A dry-type transformer stands on two base pieces that run from front to back, 550 mm apart. Design this piece; one design serves both places. Positions are from its middle.

- It stands on a floor rail, with M16 anchors on its centre line, either 275 or 480 mm each way from the middle.
- It carries half of at most 1,800 kg, 8.8 kN. The core rests on a pad 120 mm wide and 302 mm long at the middle.
- Two frame clamps rest at the same level, 170 to 225 mm each way from the middle. Each is held by two M12 bolts, 200 mm from the middle and 30 mm either side of the centre line, with nuts on top.
- An M12 earth bolt stands on the centre line, 380 mm behind the middle.
- The bay is 1,150 mm deep.
- Dry switch room, 40 °C air.
- 600 a year.

The piece needs a flat top for the pad and clamps, and room beneath it for bolt heads. A rolled S235 channel, 120 × 45 × 6 and laid open side down, gives both. It only has to be sawn, drilled and painted, with the earth points and clamp seats masked.

The pad is as wide as the channel, so it carries the core's weight to both flanges. Even the whole 8,800 N would give only 8,800 / (2 × 6 × 302) = 2.4 MPa. Under the web, 39 mm is free, and an M12 head with its washer takes 10. The clamp bolts' washers stay 12 mm from the flanges.

Four 18 mm holes suit either anchor spacing. The length of 1,020 leaves 21 mm of steel beyond the outer holes and 130 mm of the bay free.

There is an earth hole toward each end, though only the rear one is used. That makes the channel symmetrical, so it fits either side and either way round.

The model, in CadQuery:

```python
"""Base channel."""

import cadquery as cq

SIDES = (-1, 1)
CLEAR = {4: 4.5, 6: 6.6, 8: 9, 10: 11, 12: 13.5}
BASE_GAUGE, BASE_L, BASE_W, BASE_H, BASE_T = 550, 1020, 120, 45, 6
BASE_BOLT_PITCH, BASE_BOLT_Y = 60, 200
ANCHOR_D, ANCHOR_Y = 18, 480
EARTH_BOLT_Y = 380  # a hole toward each end


def grid(pitch_x, pitch_y, x=0, y=0):
    """The four corners of a hole pattern."""
    return [(x + i * pitch_x / 2, y + j * pitch_y / 2) for i in SIDES for j in SIDES]


BASE_BOLTS = [*grid(BASE_BOLT_PITCH, 2 * BASE_BOLT_Y), *[(0, s * EARTH_BOLT_Y) for s in SIDES]]
ANCHORS = [(0, s * y) for y in (BASE_GAUGE / 2, ANCHOR_Y) for s in SIDES]

# The flanges are parallel, without taper or root radius
inside = cq.Workplane("XY").box(
    BASE_W - 2 * BASE_T, BASE_L, BASE_H - BASE_T, centered=(True, True, False)
)

base = (
    cq.Workplane("XY")
    .box(BASE_W, BASE_L, BASE_H, centered=(True, True, False))
    .cut(inside)
    .faces(">Z")
    .workplane(origin=(0, 0, 0))
    .pushPoints(BASE_BOLTS)
    .hole(CLEAR[12])
    .faces(">Z")
    .workplane(origin=(0, 0, 0))
    .pushPoints(ANCHORS)
    .hole(ANCHOR_D)
)

result = base
```
